This part carries the front bearing of a small servo drive and holds the whole 1.4 kg drive on its machine. Datum: mounting face and shaft axis, z rearward, x and y seen from the rear.

- Machine: 57.2 mm square pad; M5 cap screws on a 47.14 mm square, their 8.5 mm heads on our side; register 50 mm 0/-0.05, 1.6 mm high.
- Ball bearing 10 × 26 × 8, front face at z = 4.
- Bearing cover: 36 mm disc, 4 mm thick, flush with the register's front, with a 25.9 mm spigot behind it that reaches the bearing's outer ring at z = 4; M2.5 screws on a 30.5 mm circle at 30, 150 and 270°.
- Stator: 56.5 mm square, face at z = 18.6. M3 cap screws pass from the mounting side through (24.8, 15) and its quarter turns; 3 mm dowels at ±(15, 24.8). The winding and its insulator reach forward to z = 12 between radii 16.8 and 24.2, and to z = 8.1 from there out to radius 26.

Bearing loads: 152 N radial, 140 N forward, 81 N rearward. Peak torque 0.72 N m. Splash and dust. 5,000 a year.

The winding needs a deep ring-shaped room round a bearing hub, which is slow to mill 5,000 times a year. I die-cast the shield in A380 and machine the joint faces, fits and holes.

Flange face, register, bearing seat and hub bore are turned in one clamping, so the shaft runs true to the machine. The stator face and dowel holes are then milled from them. A shoulder at z = 12 with a 21 mm bore stops the outer ring, and the hub wall round the seat is at least 2.3 mm, but only 1 mm beside the cover's threads.

The flange is 5.8 mm thick. Behind it the corners are notched at 4.7 mm radius, leaving 0.45 mm round each M5 head. The M3 heads sit in pockets 3.6 mm deep, 0.6 mm below the mounting face. The cover's recess is 0.2 mm deeper than its rim needs, so its screws clamp the bearing and not the rim.

CAD program (CadQuery, mm):

```python
"""Front shield."""

from math import cos, radians, sin, tan
import cadquery as cq

BODY = 57.2
STOCK = 0.4  # on cast faces that are machined
LEAD = 0.4  # lead-in chamfers
PRESS = 0.02
PITCH = {2.5: 0.45, 3: 0.5, 4: 0.7}
CLEARANCE = {2.5: 2.9, 3: 3.4, 4: 4.5}
FLANGE_T, FLANGE_R, FLANGE_EDGE = 5.8, 4.5, 0.4
MOUNT_PITCH, MOUNT_D, MOUNT_MOUTH = 47.14, 5.2, 5.8
COLLAR_D = 50
COLLAR_H = 1.6
FRONT_L, FRONT_W = 18.6, 56.9
NOTCH_R, NOTCH_EDGE_R = 4.7, 2.5  # room for M5 screw heads
COIL_ROOM_R, COIL_ROOM_END_R = 26.4, 25.95
RECESS_D, SEAM = 36.3, 0.3
MOTOR_SCREW = (24.8, 15)
SINK_D, SINK_DEPTH = 6, 3.6
DOWEL_D = 3
DOWEL_DEPTH = 5.2
FRONT_BEARING, FRONT_BEARING_Y = (10, 26, 8), 4  # 6000
FRONT_HUB_END, FRONT_HUB_BORE = 14, 21
COVER_T = 4
COVER_PCD = 30.5
COVER_NOTCH_DEPTH = 2.5
COVER_SCREW_L = 6
COVER_DRAW = 0.2  # under its rim, so that the screws clamp the bearing's outer ring


def polar(r, angle):
    return r * cos(radians(angle)), r * sin(radians(angle))


def turned(point, angle):
    c, s = polar(1, angle)
    return point[0] * c - point[1] * s, point[0] * s + point[1] * c


def slope(length, angle):
    return length * tan(radians(angle))


MOTOR_SCREWS = [turned(MOTOR_SCREW, 90 * k) for k in range(4)]
DOWELS = [turned(MOTOR_SCREW[::-1], 180 * k) for k in range(2)]
THIRDS = (30, 150, 270)
COVER_SCREWS = [polar(COVER_PCD / 2, a) for a in THIRDS]
COVER_GRIP = COVER_SCREW_L - (COVER_T - COVER_NOTCH_DEPTH) - COVER_DRAW


def outline(points):
    """A polygon; a third number rounds that corner."""
    corners = [p[:2] for p in points]
    sketch = cq.Sketch().polygon([*corners, corners[0]])
    for x, y, radius in (p for p in points if len(p) > 2):
        sketch = sketch.vertices(cq.selectors.NearestToPointSelector((x, y, 0))).fillet(radius).reset()
    return sketch


def section(*points):
    """Half a section (radius, z), revolved."""
    return cq.Workplane("XZ").placeSketch(outline(points)).revolve(360, (0, 0, 0), (0, 1, 0))


def tap_depths(size, grip):
    """Depth of the thread and of its core hole, for a screw that enters by grip."""
    run_out = 1.5 * PITCH[size] + 0.1
    return round(grip + run_out, 1), round(grip + 2 * run_out + 0.1, 1)


def notched_points(width, notch, edge):
    """The motor's waist: a square whose corners make room for the mounting screws."""
    inner = MOUNT_PITCH / 2 - notch
    corner = [(width / 2, inner, edge), (inner, inner, notch), (inner, width / 2, edge)]
    return [(*turned(p, 90 * k), p[2]) for k in range(4) for p in corner]


RECESS_FLOOR = COVER_T - COLLAR_H + COVER_DRAW
FRONT_SHOULDER = FRONT_BEARING_Y + FRONT_BEARING[2]
seat, recess = FRONT_BEARING[1] / 2, RECESS_D / 2

# Flange, drafted from its cast face
trim = slope(STOCK, 1)
flange = (
    cq.Workplane("XY")
    .placeSketch(cq.Sketch().rect(BODY - 2 * trim, BODY - 2 * trim).vertices().fillet(FLANGE_R - trim).reset())
    .extrude(FLANGE_T, taper=1)
    .faces("<Z").edges().chamfer(FLANGE_EDGE)
)

# Waist
waist_l = FRONT_L - FLANGE_T
draw = slope(waist_l, 1)
waist = (
    cq.Workplane("XY", origin=(0, 0, FLANGE_T))
    .placeSketch(
        outline(notched_points(FRONT_W, NOTCH_R, NOTCH_EDGE_R)),
        outline(notched_points(FRONT_W - 2 * draw, NOTCH_R + draw, NOTCH_EDGE_R - draw)).moved(
            cq.Location(cq.Vector(0, 0, waist_l))
        ),
    )
    .loft(ruled=True)
)

# Pilot collar
collar = (
    cq.Workplane("XY", origin=(0, 0, -COLLAR_H))
    .circle(COLLAR_D / 2)
    .extrude(COLLAR_H)
    .faces("<Z").edges().chamfer(LEAD)
)

# Room for the coil ends, round the bearing hub
coil_room = section(
    (0, FRONT_L + STOCK), (COIL_ROOM_R, FRONT_L + STOCK), (COIL_ROOM_END_R, 6.5, 2),
    (24.2, 4.6, 1.5), (24, 2.6, 1.2), (21.2, 2.6, 1.2),
    (20.9, 5.6, 1), (15.7, 5.6, 1), (15.2, FRONT_HUB_END, 0.8), (0, FRONT_HUB_END),
)

cover_bosses = (
    cq.Workplane("XY", origin=(0, 0, 5))
    .pushPoints(COVER_SCREWS)
    .circle(6.2 / 2)
    .extrude(5.6, taper=4)
)

# Cover recess, bearing seat and hub bore
bore = section(
    (0, -COLLAR_H), (recess + SEAM, -COLLAR_H), (recess, SEAM - COLLAR_H), (recess, RECESS_FLOOR),
    (seat + LEAD, RECESS_FLOOR), (seat, RECESS_FLOOR + LEAD),
    (seat, FRONT_SHOULDER), (FRONT_HUB_BORE / 2, FRONT_SHOULDER),
    (FRONT_HUB_BORE / 2, FRONT_HUB_END), (0, FRONT_HUB_END),
)

shield = flange.union(waist).union(collar).cut(coil_room).union(cover_bosses).cut(bore)

# Holes from the front; the YX plane faces -Z and has its x along Y
thread, core = tap_depths(2.5, COVER_GRIP)
shield = (
    shield.copyWorkplane(cq.Workplane("YX"))
    .rarray(MOUNT_PITCH, MOUNT_PITCH, 2, 2)
    .cskHole(MOUNT_D, MOUNT_MOUTH, 90)
    .copyWorkplane(cq.Workplane("YX"))
    .pushPoints([(y, x) for x, y in MOTOR_SCREWS])
    .cboreHole(CLEARANCE[3], SINK_D, SINK_DEPTH)
    .copyWorkplane(cq.Workplane("YX", origin=(0, 0, RECESS_FLOOR)))
    .pushPoints([(y, x) for x, y in COVER_SCREWS])
    .cboreHole(2.5 - PITCH[2.5], 2.5, thread, core)
)

# Blind seats for pins, with the drilled hole running on
reamed = DOWEL_D - PRESS
shield = (
    shield.copyWorkplane(cq.Workplane("XY", origin=(0, 0, FRONT_L)))
    .pushPoints(DOWELS)
    .cboreHole(round(reamed - 0.2, 1), reamed, DOWEL_DEPTH, DOWEL_DEPTH + 0.7)
)

result = shield
```
